A delivery robot looks for stairs with four small infrared sensors, and each needs a bracket that hangs it under a level 3 mm sheet and aims it 23 degrees below the horizontal; 800 brackets are needed a year. The sheet has two 4.5 mm holes 20 mm apart, reached only from above, and from the point midway between them on its underside, the middle of the sensor's back lies 19.3 mm behind and 14.7 mm below. The sensor weighs 9 g, measures 42 × 15 mm and 16 mm along its beam, and has two M3 threads 30 mm apart in its back; the front pair sit about 470 mm above the floor, so their beams land some 1.1 m ahead, and that distance must hold through years of indoor driving.

The load is next to nothing; the angle is what counts. From 470 mm up, one degree of error moves the beam's landing point by about 50 mm, so a single bend sets the aim and nothing is adjustable.

The bracket is laser-cut from 2 mm aluminium 5052-H32 and bent once, with a 2 mm inside radius. The flange leans 23 degrees from upright, which puts the sensor's back square to its beam. The foot runs forward over the sensor, so the two share the same space.

Both legs are 42 mm wide, like the sensor. The flange ends just past the sensor's lower edge and has two 3.4 mm holes for its M3 screws. The foot has two 5.4 mm holes for M4 clinch nuts, since nobody can hold a loose nut under the sheet while turning the screws from above.

The model, in CadQuery:

```python
"""Drop bracket."""

import math
import cadquery as cq

DROP_TILT, DROP_SIZE, DROP_SCREWS, DROP_DOWN, DROP_FOOT = 23, (42, 15, 16), 30, 16, (10, 13)  # down the bracket's flange; screws in its foot


def both(*points):
    """Points and their mirror images in x."""
    return [(s * x, y) for x, y in points for s in (1, -1)]


TILT = math.radians(DROP_TILT)
DROP_FLANGE = cq.Plane((0, 0, 0), (1, 0, 0), (0, -math.cos(TILT), -math.sin(TILT)))  # of a bracket; z is the beam


def make_drop_bracket():
    """Hangs under the sheet, and aims a drop sensor along -y and down. The origin lies on the sheet's underside, 13 mm behind the point midway between its two holes."""
    tip = DROP_FLANGE.toWorldCoords((0, -DROP_DOWN - 8, -2))
    front = DROP_FLANGE.toWorldCoords((0, -DROP_DOWN - 8, 0))
    corner = tip.y + tip.z * math.tan(TILT)
    inner = 2 * math.tan(TILT)
    back = -DROP_FOOT[1] - 8
    foot_holes = cq.Workplane("XY").pushPoints(both((DROP_FOOT[0], -DROP_FOOT[1]))).circle(5.4 / 2).extrude(-2)
    screw_holes = cq.Workplane(DROP_FLANGE).pushPoints(both((DROP_SCREWS / 2, -DROP_DOWN))).circle(3.4 / 2).extrude(-2)
    return (
        cq.Workplane("YZ")
        .polyline([(tip.y, tip.z), (corner, 0), (back, 0), (back, -2), (inner, -2), (front.y, front.z)])
        .close()
        .extrude(DROP_SIZE[0] / 2, both=True)
        .edges("|X")
        .edges(cq.selectors.NearestToPointSelector((0, inner, -2)))
        .fillet(2)
        .edges("|X")
        .edges(cq.selectors.NearestToPointSelector((0, corner, 0)))
        .fillet(4)
        .cut(foot_holes)
        .cut(screw_holes)
    )


result = make_drop_bracket()
```
